Switches, leads and sockets sit beside the column of a drilling head. They need a cover against chips and coolant that comes off toward the front while every lead stays connected.

Datum: spindle axis; z = 0 is the deck at the column's foot; y to the back.

- Column's side face: x = 45.
- Behind: a fixed panel, front face y = 32, from x = 45 to 94 and z = 3 to 182, with 4.5 mm holes at x = 84.5, z = 17 and 168.
- In front: another cover's side wall, inner face x = 65.8, rear edge y = -40.25, with 4.5 mm holes at y = -51, z = 30 and 158. It is fitted later and screws to this part. Its floor, at z = 3 to 4.2, is bent in from that wall.
- Contents reach x = 90. Those beyond x = 77 lie between z = 29 and 158.
- A motor stands at x = 109 and beyond.
- No load but handling. 1,500 a year.

This is a shallow box, open toward the column, the panel and the other cover. At 1,500 a year I laser cut it from 1.21 mm DC01, bend it six times and powder coat it, with no press tool or welding.

The outer wall stands at x = 94, flush with the panel's edge. That leaves 2.8 mm to the sockets inside and 15 mm to the motor. Top and floor are bent in and end 0.25 mm from the column.

At the front, a 20.25 mm lip steps in behind the other cover's wall, so the joint overlaps. It has holes for two M4 clinch nuts, because nobody can hold a nut inside.

The lip's bend sets where the front wall stands. With that wall at y = -40, the bend's inside radius would begin at y = -41.21, the other cover's wall would run 0.96 mm into the curve, and the joint couldn't close. So the front wall stands at y = -38.75. The bend then begins at y = -39.96 and clears the other cover's edge by 0.29 mm, and the two overlap by 18.75 mm. Outside, this leaves a groove 1.5 mm wide, with the bend behind it. Beside the lip, top and floor still reach forward to y = -40, so that their seams widen only at the lip's corner, by 1.25 mm over a length of 4.2 mm.

At the back there is no full flange. Two tabs, 14 mm wide, lie against the panel with a clinch nut each. Between them the edge is open, so the cover slides forward past the leads.

CAD program (CadQuery, mm):

```python
"""Side cover. Its underside is on z = 0, 3 mm above the deck; x and y are the brief's.

COVER_Z, SIDE_Z and the screws' z count from 136 mm below the deck.
"""

import cadquery as cq

BODY_HALF = 45
SHEET_T = SHEET_R = 1.21
SHEET_GAP, SHEET_RELIEF = 0.25, 1.5
COVER_Z = 139
COVER_RIGHT = 67
COVER_SCREW_Z = (166, 294)
COVER_RIGHT_SCREW_Y = -51
SIDE_Z, SIDE_H, SIDE_RIGHT, SIDE_FRONT = COVER_Z, 179, 94, -38.75  # the lip's bend clears the other cover's rear edge, at y = -40.25
SIDE_FLAP_FRONT = -40  # top and floor reach further forward, beside the lip
SIDE_LIP_Y, SIDE_TAB_X, SIDE_TAB_W, SIDE_SCREW_X, SIDE_SCREW_Z = -59, 77, 14, 84.5, (SIDE_Z + 14, SIDE_Z + SIDE_H - 14)
CLINCH_HOLE = 5.4
PANEL_Y = 32

UP = (0, 0, 1)
DOWN = (0, 0, -1)
FRONT = (0, -1, 0)
BACK = (0, 1, 0)


def upright(point):
    """Selects the vertical edge of the bent sheet at this x and y."""
    return cq.selectors.NearestToPointSelector((*point, SIDE_H / 2))


def elbow(origin, along, wall, length):
    """The quarter round of a cover's flange: its outer corner runs from origin along one way, and the wall leaves it the other."""
    reach = SHEET_R + SHEET_T
    plane = cq.Plane(origin=origin, xDir=wall, normal=along)
    corner = cq.Workplane(plane).rect(reach, reach, centered=False).extrude(length)
    return cq.Workplane(plane).center(reach, reach).circle(reach).circle(SHEET_R).extrude(length).intersect(corner)


BEND = SHEET_R + SHEET_T  # from a corner to where its bend ends
RELIEF_DEPTH = BEND + SHEET_T / 2
SIDE_LIP_X = COVER_RIGHT - 2 * SHEET_T
SIDE_PATH = [(SIDE_LIP_X + SHEET_T, SIDE_LIP_Y), (SIDE_LIP_X + SHEET_T, SIDE_FRONT), (SIDE_RIGHT, SIDE_FRONT), (SIDE_RIGHT, PANEL_Y - SHEET_GAP)]
SIDE_INNER = [(SIDE_LIP_X, SIDE_LIP_Y), (SIDE_LIP_X, SIDE_FRONT + SHEET_T), (SIDE_RIGHT - SHEET_T, SIDE_FRONT + SHEET_T), (SIDE_RIGHT - SHEET_T, PANEL_Y - SHEET_GAP)]
SIDE_FLAP = (SIDE_FRONT + BEND, PANEL_Y - SHEET_GAP)  # top and floor are bent in between these y
SIDE_FLAP_PLAN = [(SIDE_RIGHT - BEND, SIDE_FLAP[0]), (SIDE_RIGHT - BEND - SHEET_RELIEF, SIDE_FLAP[0]), (SIDE_RIGHT - BEND - SHEET_RELIEF, SIDE_FRONT + SHEET_T + SHEET_GAP),
                  (SIDE_LIP_X - SHEET_GAP, SIDE_FRONT + SHEET_T + SHEET_GAP), (SIDE_LIP_X - SHEET_GAP, SIDE_FLAP_FRONT), (BODY_HALF + SHEET_GAP, SIDE_FLAP_FRONT),
                  (BODY_HALF + SHEET_GAP, SIDE_FLAP[1]), (SIDE_RIGHT - BEND, SIDE_FLAP[1])]

width = SIDE_FLAP[1] - SIDE_FLAP[0]
cover = (
    cq.Workplane("XY")
    .polyline(SIDE_PATH + SIDE_INNER[::-1])
    .close()
    .extrude(SIDE_H)
    .edges(upright(SIDE_PATH[1]) + upright(SIDE_INNER[2]))
    .fillet(SHEET_R)
    .edges(upright(SIDE_INNER[1]) + upright(SIDE_PATH[2]))
    .fillet(SHEET_R + SHEET_T)
)
flap = cq.Workplane("XY").polyline(SIDE_FLAP_PLAN).close().extrude(SHEET_T)
for z in (0, SIDE_H):
    cover = cover.cut(cq.Workplane("XY", origin=(SIDE_RIGHT, 0, z)).box(2 * BEND, 2 * SIDE_RIGHT, 2 * BEND))
    # the lip ends short of the other cover's floor
    cover = cover.cut(
        cq.Workplane("XY", origin=(SIDE_LIP_X, SIDE_LIP_Y, z))
        .box(2 * (BEND + SHEET_RELIEF), 2 * (SIDE_FRONT - SIDE_LIP_Y + BEND), 2 * BEND)
    )
cover = (
    cover
    .union(elbow((SIDE_RIGHT, SIDE_FLAP[1], 0), FRONT, UP, width))
    .union(elbow((SIDE_RIGHT, SIDE_FLAP[0], SIDE_H), BACK, DOWN, width))
    .union(flap)
    .union(flap.translate((0, 0, SIDE_H - SHEET_T)))
)

for z in SIDE_SCREW_Z:  # two tabs lie on the socket panel, and pass the leads when the cover slides off to the front
    cover = cover.cut(cq.Workplane("XY", origin=(SIDE_RIGHT, PANEL_Y, z - SIDE_Z)).box(2 * BEND, 2 * BEND, SIDE_TAB_W))
    for side in (-1, 1):
        cover = cover.cut(
            cq.Workplane("XY", origin=(SIDE_RIGHT, PANEL_Y, z - SIDE_Z + side * (SIDE_TAB_W + SHEET_RELIEF) / 2))
            .box(2 * BEND, 2 * RELIEF_DEPTH, SHEET_RELIEF)
        )
    tab = (
        cq.Workplane("XY", origin=(SIDE_TAB_X, PANEL_Y - SHEET_T, z - SIDE_Z))
        .box(SIDE_RIGHT - BEND - SIDE_TAB_X, SHEET_T, SIDE_TAB_W, centered=(False, False, True))
    )
    bend = elbow((SIDE_RIGHT, PANEL_Y, z - SIDE_Z + SIDE_TAB_W / 2), DOWN, FRONT, SIDE_TAB_W)
    cover = cover.union(bend).union(tab)

lip_holes = (
    cq.Workplane("YZ", origin=(SIDE_LIP_X, 0, 0))
    .pushPoints([(COVER_RIGHT_SCREW_Y, z - SIDE_Z) for z in COVER_SCREW_Z])
    .circle(CLINCH_HOLE / 2)
    .extrude(BEND)
)
tab_holes = (
    cq.Workplane("XZ", origin=(0, PANEL_Y, 0))
    .pushPoints([(SIDE_SCREW_X, z - SIDE_Z) for z in SIDE_SCREW_Z])
    .circle(CLINCH_HOLE / 2)
    .extrude(BEND)
)

result = cover.cut(lip_holes).cut(tab_holes)
```
